Inside the dry can of a pool-floor robot, this part holds a rubber button in the floor and carries the switch behind it. Datum: the floor's inside face and the button's axis.

- Button flange: 38 mm across, 2.5 mm thick, bore 27.8 mm. It seals when squeezed by 0.5 mm.
- Button skin: its back lies 1.3 mm below the datum. It needs backing against water, but must move freely within 6 mm of the axis.
- Posts: three at 23.5 mm radius, 120° apart, 6.6 mm across, tops 6.5 mm up, for 2.9 mm tapping screws.
- Switch board: 55 mm across, held by the same screws. Its switch, 6 × 6 mm, hangs 5 mm below the board and must end 3.5 mm above the datum.
- Steel plates leave 28.5 mm radius free.
- Load: 38 N from 5 m of water on the button.
- 30,000 a year.

Seal, backing and switch all depend on height above the floor, so a single ABS moulding sets all three.

A flange of 27.5 mm radius and 2 mm thickness sits on the posts. Its top is 8.5 mm up, which puts the switch's tip at 3.5 mm. From there a sleeve steps down to the button. Its underside meets the rubber flange at 2.5 mm, and a narrow bead reaches 0.5 mm further to squeeze it.

Inside the rubber's bore, a cup goes down to the back of the skin. Its 2 mm floor supports the skin from 13.5 mm radius inward and leaves a 12 mm hole for the button's middle. The cup is wide enough for the switch to hang into it.

The water's 38 N pushes the clamp off its posts, and so does the squeezed rubber. The bead, 1.2 mm wide and 107 mm round, presses the rubber by a fifth of its thickness; at a modulus of about 2.5 MPa that takes 65 N, and perhaps twice as much with the rubber beside it, 130 N. Together that is 168 N, or 56 N a screw, which a 2.9 mm screw in plastic holds easily. Walls stay near 2 mm, and everything draws along the axis.

The model, in CadQuery:

```python
"""Button clamp. Z = 0 lies 13.5 mm below the floor's inside face; Z points into the can."""

from math import cos, radians, sin
import cadquery as cq

CLEAR_D = 3.3
BELLY_Z = 10
CAN_WALL = 3.5
CAN_FLOOR_Z = BELLY_Z + CAN_WALL
BUTTON_FLANGE_T = 2.5
BUTTON_FACE_Z = BELLY_Z + 0.8
BUTTON_SKIN = 1.4
CLAMP_SCREW_R, CLAMP_Z, CLAMP_T, CLAMP_SQUEEZE = 23.5, 20, 2, 0.5
BUTTON_FREE_R = 6
PORT_ANGLE = 199
BUTTON_BOARD_R = 27.5


def polar(r, angle):
    return r * cos(radians(angle)), r * sin(radians(angle))


CLAMP_SCREWS = [polar(CLAMP_SCREW_R, PORT_ANGLE + a) for a in (60, 180, 300)]

# Its bead squeezes the button's flange, its cup backs the button against the water, and it carries the switch's board
cup, foot = BUTTON_FACE_Z + BUTTON_SKIN, CAN_FLOOR_Z + BUTTON_FLANGE_T
part = (
    cq.Workplane("XZ")
    .polyline([
        (BUTTON_FREE_R, cup), (13.5, cup), (13.7, foot), (16.3, foot),
        (16.5, foot - CLAMP_SQUEEZE), (17.7, foot - CLAMP_SQUEEZE), (17.9, foot), (18.4, foot), (18.6, CLAMP_Z),
        (BUTTON_BOARD_R, CLAMP_Z), (BUTTON_BOARD_R, CLAMP_Z + CLAMP_T), (16.5, CLAMP_Z + CLAMP_T),
        (16.4, foot + CLAMP_T), (11.8, foot + CLAMP_T), (11.6, cup + CLAMP_T), (BUTTON_FREE_R + 0.1, cup + CLAMP_T),
    ])
    .close()
    .revolve(360, (0, 0, 0), (0, 1, 0))
)
screw_holes = (
    cq.Workplane("XY")
    .workplane(offset=CLAMP_Z)
    .pushPoints(CLAMP_SCREWS)
    .circle(CLEAR_D / 2)
    .extrude(CLAMP_T)
)

result = part.cut(screw_holes)
```
